The outer bearing of a vane pump fixes the rotor endwise, so its outer ring must be clamped, kept from dust and greased from outside at each service. The cap for this goes on an 85 mm boss with three M6 threads on a 66 mm circle; measured from the boss's end face, the 52 mm outer ring lies 4 mm inside, and a screw with a 24 mm washer on the turning shaft stands out 8.5 mm. It also takes an M6 grease nipple that stands 10 mm above its seat, works in a dusty room at 5 to 40 °C, and is needed 400 times a year.

Clamping the ring is the main duty, so the spigot is 4.2 mm long where the ring lies 4 mm deep. The flange then stands 0.2 mm off the boss, and the screws' full pull goes into the ring. At 51.8 mm the spigot slides into the bearing's 52 mm seat with 0.2 mm of play.

All the main faces are round about one axis, so at 400 a year I turn the cap from aluminium bar and then drill it. Inside, a 42 mm room reaches 12 mm above the flange face and clears the turning screw by 3.7 mm. Grease enters that room through the nipple's hole on the axis, but reaches the open bearing only once the room is full. Round the screw the room holds about 20 cm³, while a service dose by the usual rule is 0.005 × 52 × 15 = 3.9 g, or some 4 cm³. Left empty, the room would swallow the first five doses, so it must be packed with grease at assembly; each dose then pushes as much into the bearing.

The nipple sits in a well 16 mm wide and 7 mm deep. That shields it from knocks, yet leaves 3 mm standing out for the grease gun. The three screw heads sit on seats 15 mm below the end face. Outside, the cap is 38 mm long and tapers from 85 to 82 mm.

The model, in FreeCAD:

```python
"""Bearing cap.

z = 0 is the flange face, 0.2 mm outside the boss's end face, and z points away from the bearing.
COVER_H, BEARING_Z, BEARING_TOP and CAP_Z count from the inner face of the end cover that carries the boss, 36 mm below the boss's end face.
"""

import FreeCAD as App
import Part
from FreeCAD import Vector
from math import cos, radians, sin

G12, G34, PIPE_PITCH = 20.96, 26.44, 1.814  # ISO 228 G 1/2 and G 3/4
THREADS = {3: (0.5, 2.5), 6: (1, 5), 8: (1.25, 6.8), 10: (1.5, 8.5), 16: (1.5, 14.5), G12: (PIPE_PITCH, 19), G34: (PIPE_PITCH, 24.5)}  # pitch, tap drill
CLEAR = {6: 6.6, 8: 9, 10: 12}
COVER_H = 36
BEARING_D = 52
BEARING_W = 15
BEARING_Z = 17
BEARING_TOP = BEARING_Z + BEARING_W
CAP_Z = COVER_H + 0.2  # the cap stands off the boss, so its spigot clamps the outer ring
CAP_D, CAP_END_D, CAP_L, CAP_SCREW_R, CAP_SEAT, CAP_ROOM = 85, 82, 38, 33, 23, (42, 12)
NIPPLE_WELL, NIPPLE_SEAT = 16, 31  # the grease nipple is sunk in the cap


def around(r, angle):
    return r * sin(radians(angle)), r * cos(radians(angle))


def circle(r, angles):
    return [around(r, 90 - a) for a in angles]


CAP_SCREWS = circle(CAP_SCREW_R, (0, 120, 240))
Z = Vector(0, 0, 1)


def at_z(z, places):
    return [Vector(x, y, z) for x, y in places]


def holes(shape, places, way, d, depth):
    return shape.cut([Part.makeCylinder(d / 2, depth, p, way) for p in places])


spigot, (room_d, room_h) = BEARING_TOP - CAP_Z, CAP_ROOM
cap = Part.makeCone(CAP_D / 2, CAP_END_D / 2, CAP_L)
end_edge = [e for e in cap.Edges if isinstance(e.Curve, Part.Circle) and abs(e.CenterOfMass.z - CAP_L) < 0.01]
cap = cap.makeFillet(2, end_edge)
cap = cap.fuse(Part.makeCylinder(BEARING_D / 2 - 0.1, -spigot, Vector(0, 0, spigot))).removeSplitter()
cap = holes(cap, [Vector(0, 0, spigot)], Z, room_d, room_h - spigot)
cap = holes(cap, at_z(0, CAP_SCREWS), Z, CLEAR[6], CAP_SEAT)
cap = holes(cap, at_z(CAP_SEAT, CAP_SCREWS), Z, 11, CAP_L)
cap = holes(cap, [Vector(0, 0, 0)], Z, THREADS[6][1], CAP_L)
cap = holes(cap, [Vector(0, 0, NIPPLE_SEAT)], Z, NIPPLE_WELL, CAP_L)
cap = holes(cap, [Vector(0, 0, NIPPLE_SEAT)], -Z, 6, 8)

result = cap
Part.show(result)
```
